There is a service window in the back of the robot's column, through which a fitter reaches the counterweight's belt clamp. It is 120 mm wide and 100 mm high, with 10 mm corner radii, in a flat 8 mm steel wall. We need something to close it.

Measured from the window's centre, the wall has four M4 threads at ±67 mm across and ±57 mm in height. Leads run up the column on both sides, from 95 mm outward, and stand at least 10 mm off the wall.

It carries no load. It keeps dust out and hands away from the moving counterweight, and comes off only when the belt is changed. Sixty a year.

With no load and a flat wall behind it, a flat sheet is all that is needed. I laser-cut it from 2 mm S235, 150 × 130 mm, and paint it like the column.

It overlaps the window by 15 mm on every side, which covers the gap against dust without a seal. At 75 mm from the centre its edges stay 20 mm clear of the leads. Four 4.5 mm holes match the threads and leave nearly 6 mm of sheet to the edge.

Thinner sheet would close the window as well, but could bow between screws 134 mm apart and let dust in. The 8 mm corner radii remove sharp points beside the leads. Short button-head screws hold it, and the fitter needs only one key.

CAD program (CadQuery, mm):

```python
"""Column cover."""

import cadquery as cq

BELT_HOLE = (120, 100)
COVER_RIM = 15
COVER_SCREW_OUT = 7
COVER_T = 2
CLEAR = {4: 4.5, 5: 5.5, 6: 6.6, 8: 9, 10: 11, 12: 13.5, 14: 15.5, 16: 17.5}
CORNERS = [(-1, -1), (1, -1), (1, 1), (-1, 1)]


def grid(dx, dy, x=0, y=0):
    return [(x + s * dx / 2, y + t * dy / 2) for s, t in CORNERS]


def cover_screws(opening, x=0, y=0):
    return grid(*[size + 2 * COVER_SCREW_OUT for size in opening], x, y)


opening = BELT_HOLE

plate = (
    cq.Workplane("XY")
    .rect(*[size + 2 * COVER_RIM for size in opening])
    .extrude(COVER_T)
    .edges("|Z")
    .fillet(8)
)

result = (
    plate.faces(">Z")
    .workplane(origin=(0, 0, COVER_T))
    .pushPoints(cover_screws(opening))
    .hole(CLEAR[4])
)
```
